Middle housing of a 24 V, 400 W brushless motor, 400 a year. It holds the bought stator and spaces the two end shields 40 mm apart.

- Stator: 70 h7 x 30 mm steel stack, centred between the shields. Windings are 63 mm across and stand up to 6.5 mm out at the ends. The stack may run 80 K above room temperature and must never turn; peak torque is 3.9 N m.
- Shields: 94 mm square, each with a register bore 76 mm across and 4.2 mm deep.
- Four M4 tie screws run from shield to shield on a 59 mm square.
- Four M5 screws with 8.5 mm heads are passed along the outside corners from behind, on a 78 mm square.
- The stator's heat has to get out through this part.

The section is the same over the full length, so it is an extrusion with its own die, cut to length in 6063. The profile brings the four corner reliefs of 7 mm radius, which let the M5 screws and their driver pass, and the thick aluminium carries heat away.

The stator is shrunk in. Aluminium grows more than steel: at 80 K a 70 mm fit loosens by about 0.065 mm. I bore the seat to 69.85 H7, so the loosest pair starts with 0.09 mm of grip and keeps about 0.025 mm when hot. At 180 C the bore opens by about 0.26 mm and the stack drops in, down to a 66 mm shoulder that the windings still pass.

A spigot 4 mm long at each end enters the shields. The stack swells them, so they are turned 0.08 mm under the 76 mm registers. The tie holes lie just outside the spigots.

The model, in build123d:

```python
"""Motor shell. Origin: the middle of the face that meets the rear shield."""

import math
from build123d import *

LEAD_IN = 0.5  # chamfer at the seat's mouth and the spigots' ends
SHRINK = 0.15  # taken off the H7 seat of the h7 stator, which it still grips when the motor is 80 K warm
SHELL_PLAY = 0.08  # taken off the shell's spigots, which the stator swells
CLEARANCE = {3: 3.4, 4: 4.5, 5: 5.5, 6: 6.6}  # ISO 273 medium
CASE_T = 33
PLATE_T = 11
PLATE_AT = -CASE_T
FRAME = 94
REDUCER_L = 74
REDUCER_AT = PLATE_AT - PLATE_T
FRONT_L = 20
SHELL_L = 40
MOTOR_SCREW_SQUARE = 78
RELIEF_R, RELIEF_EDGE_R = 7, 1.5  # the corner reliefs are centred on the M5 screws
REGISTER_D, REGISTER_H = 76, 4  # between shell and shields
TIE_SQUARE = 59
STATOR_D = 70
STACK_L = 30
STATOR_SHOULDER_D = 66
MOTOR_AT = REDUCER_AT - REDUCER_L
SHELL_FRONT_AT = MOTOR_AT - FRONT_L
SHELL_AT = SHELL_FRONT_AT - SHELL_L
STACK_AT = SHELL_AT + (SHELL_L - STACK_L) / 2
BASE = (Align.CENTER, Align.CENTER, Align.MIN)


def square_of(side, x=0):
    return [(x + a * side / 2, b * side / 2) for a, b in ((1, 1), (-1, 1), (-1, -1), (1, -1))]


def half_section(points):
    return Face(Wire.make_polygon([(d / 2, 0, z) for d, z in points]))


def turned(points):
    return Solid.revolve(half_section(points), 360, Axis.Z)


def seat(d, mouth, floor):
    """The room of a bored seat, with its lead-in."""
    edge = math.copysign(LEAD_IN, floor - mouth)
    return turned([(0, mouth), (d + 2 * LEAD_IN, mouth), (d, mouth + edge), (d, floor), (0, floor)])


def rounded_outline(corners):
    """A face from corners (x, y, radius)."""
    with BuildSketch() as outline:
        with BuildLine():
            Polyline(*[c[:2] for c in corners], close=True)
        make_face()
        for x, y, r in corners:
            if r:
                fillet(outline.vertices().sort_by_distance((x, y, 0))[0], r)
    return outline.sketch


def motor_corners():
    """The motor's square section with its four corner reliefs."""
    side, flat = FRAME / 2, MOTOR_SCREW_SQUARE / 2 - RELIEF_R
    quarter = [(side, flat, RELIEF_EDGE_R), (flat, flat, RELIEF_R), (flat, side, RELIEF_EDGE_R)]
    return [(x * c - y * s, x * s + y * c, r) for c, s in ((1, 0), (0, 1), (-1, 0), (0, -1)) for x, y, r in quarter]


TIE_PLACES = square_of(TIE_SQUARE)
STATOR_SEAT_D = STATOR_D - SHRINK
STATOR_SEAT_Z = STACK_AT + STACK_L - SHELL_AT

with BuildPart() as shell:
    extrude(rounded_outline(motor_corners()), SHELL_L, dir=(0, 0, 1))
    with Locations((0, 0, -REGISTER_H)):
        Cylinder((REGISTER_D - SHELL_PLAY) / 2, SHELL_L + 2 * REGISTER_H, align=BASE)
    rims = shell.edges().sort_by(Axis.Z)
    chamfer([rims[0], rims[-1]], LEAD_IN)
    add(seat(STATOR_SEAT_D, -REGISTER_H, STATOR_SEAT_Z), mode=Mode.SUBTRACT)
    Hole(STATOR_SHOULDER_D / 2)
    with Locations(*TIE_PLACES):
        Hole(CLEARANCE[4] / 2)

result = shell.part
```
